- Keeps a toothed belt on its pulley and sets the gap to the shaft bearing.
- Shaft diameter 14.
- On one side: the pulley's flat end, 37.3 in diameter. The belt's back runs at diameter 39.3.
- On the other side, 3 mm away: a bearing whose inner ring has an outside diameter of 17.1. Its outer ring stands still.
- Pulley, flange and bearing ring are clamped together endwise.
- Pulley and flange enter the housing together through a bore of 45.
- Speed 1,000 rpm. Quantity 1,200 a year.

The flange has to stand above the belt and still pass the housing's bore. A diameter of 42 mm does both: it rises 1.3 mm over the belt's back and clears the bore by 1.5 mm all round.

The same piece serves as the spacer to the bearing. A hub 17 mm in diameter makes the total 3 mm and touches the inner ring only. The disc is 1.5 mm thick, so it turns 1.5 mm away from the standing outer ring.

It is turned from 6061-T6 bar. The belt's side, bore and hub are made in one chucking and the hub's face in a second. The two clamped faces are held within 0.03 mm, since any error would tilt the bearing ring. A 0.5 mm chamfer on the belt's side removes the edge that the belt would rub on.

CAD program (build123d, mm):

```python
"""Pulley flange. Guides the belt; its hub is the spacer between pulley and bearing."""

from build123d import *

LEAD_IN = 0.5
PULLEY_BORE = 14
FLANGE_D, FLANGE_T, FLANGE_HUB_D, FLANGE_L = 42, 1.5, 17, 3
UP = (Align.CENTER, Align.CENTER, Align.MIN)

with BuildPart() as flange:
    Cylinder(FLANGE_D / 2, FLANGE_T, align=UP)
    Cylinder(FLANGE_HUB_D / 2, FLANGE_L, align=UP)
    Hole(PULLEY_BORE / 2)
    chamfer(flange.edges().group_by(Axis.Z)[0], LEAD_IN)

result = flange.part
```
